Two corners of a glazed classroom tower need an upright that joins its rails and holds its panes. Heights are from the post's lower end.

- Rails of 30 x 30 mm meet two adjacent faces, centred at 15, 262, 1,130 and 1,230 mm; one face also takes a rail at 791 mm.
- Rail connectors, panes in rubber channel and a door seal all need a standard slot 8 of the 30 mm series: 8.2 mm mouth, 2.1 mm lips, 16.5 mm wide inside, 9 mm deep.
- A levelling foot with an M8 stud enters 21 mm from below.
- A cap with a 6.9 mm pin, 8 mm long, is pressed in on top.
- Load: up to 162 N upward from the rail at 791 mm, plus a share of a 22 kg stand.
- If a bottle bursts, the posts must keep panes and door in place. Up to 2 L of air at 7 bar then spreads through a chamber of about 60 L, between the rails at 262 and 1,130 mm. Its openings are 250 mm wide and 838 mm high.
- Pupils brush against the outer corner. Splashes are likely.
- 200 a year.

Connectors, panes and door seal want the same slot along the whole height, so the post is extruded 6063-T6 profile, sawn to length and anodised. 162 N is little for a 30 mm section; the slots set its size, not the thrust.

A burst is the hard load, and the post as drawn isn't shown to hold it. The chamber's pressure rises by 7 x 2 / 60 = 0.23 bar, and half an opening, 125 x 838 mm, puts 2.4 kN on the post from each glazed side. Over the 868 mm between rails, with their joints taken as hinges, one side alone bends it with 2,400 x 868 / 8 = 260,000 N mm. The section modulus is about 1,400 mm³, so the stress is about 186 MPa; 6063-T6 yields at about 170, and a sudden load is worse. Before pupils use the stand, a bottle must be burst at 7 bar in a complete tower, behind a screen. If a pane or the door comes loose, the posts need a stiffer section.

Only two faces meet rails, so only those two have slots. The outer corner is free to be round, and a 26 mm radius leaves nothing sharp to brush against. Hollows behind the round save metal.

The length is 1,245 mm: the highest rail's centre at 1,230 plus half its height, so the post ends flush with the ring.

One core hole of 6.8 mm serves both ends. It is the tapping size for M8, and the cap's 6.9 mm pin presses into it. The thread is 26 mm deep for a stud that enters 21. The lower end has no cap, so its outer edge gets a 0.3 mm chamfer.

The model, in CadQuery:

```python
"""Corner post."""

import cadquery as cq

TAP_DRILL = {3: 2.5, 4: 3.3, 5: 4.2, 6: 5, 8: 6.8}
DEBURR = 0.3
PROFILE, PROFILE_R, POST_R = 30, 2, 26
SLOT, SLOT_LIP, SLOT_WIDE, SLOT_WAIST, SLOT_DEEP, SLOT_FLOOR = 8.2, 2.1, 16.5, 5.5, 9, 4.8  # takes the hammer nuts and connectors of series 30
CORE, CORNER_VOID, PROFILE_WALL, WEB_RUN = TAP_DRILL[8], 4, 1.4, 5.2
VOID_AT = PROFILE / 2 - PROFILE_WALL - CORNER_VOID / 2
POST_HOLLOW = [(-13.2, 13.2), (-13, 6.8), (-11.6, 1.9), (-9.6, -2.1), (-7, -5.4), (-5, -3.4), (-6, -1), (-6, 1.6), (-4.6, 3.6), (-10, 9), (-10, 13.2)]  # walls of 1.6
POST_L = 1245
FOOT_TAP = 26

# Two slots, toward +x and +y, and a round back
h = PROFILE / 2
flank = [
    (h, SLOT / 2),
    (h - SLOT_LIP, SLOT / 2),
    (h - SLOT_LIP, SLOT_WIDE / 2),
    (h - SLOT_WAIST, SLOT_WIDE / 2),
    (h - SLOT_WAIST - WEB_RUN, SLOT_WIDE / 2 - WEB_RUN),
    (h - SLOT_DEEP, SLOT_FLOOR / 2),
]
slot = (
    cq.Workplane("XY")
    .polyline(flank + [(x, -y) for x, y in reversed(flank)])
    .close()
    .extrude(POST_L)
    .edges("|Z and <X")
    .fillet(0.4)
)

corner_void = (
    cq.Workplane("XY")
    .center(VOID_AT, VOID_AT)
    .rect(CORNER_VOID, CORNER_VOID)
    .extrude(POST_L)
    .edges("|Z")
    .fillet(0.5)
)

# a hollow on each side of the web that carries the round back
hollow = cq.Workplane("XY").polyline(POST_HOLLOW).close().extrude(POST_L)
other_hollow = (
    cq.Workplane("XY")
    .polyline([(y, x) for x, y in reversed(POST_HOLLOW)])
    .close()
    .extrude(POST_L)
)

post = (
    cq.Workplane("XY")
    .box(PROFILE, PROFILE, POST_L, centered=(True, True, False))
    .edges("|Z and (>X or >Y)")
    .fillet(PROFILE_R)
    .edges("|Z and <X and <Y")
    .fillet(POST_R)
    .cut(slot)
    .cut(slot.rotate((0, 0, 0), (0, 0, 1), 90))
    .faces("<Z")
    .edges()
    .chamfer(DEBURR)  # the lower end has no cap
    .cut(corner_void)
    .cut(hollow)
    .cut(other_hollow)
    .cut(cq.Workplane("XY").circle(CORE / 2).extrude(POST_L))
    .cut(cq.Workplane("XY").circle(8 / 2).extrude(FOOT_TAP))
)

result = post
```
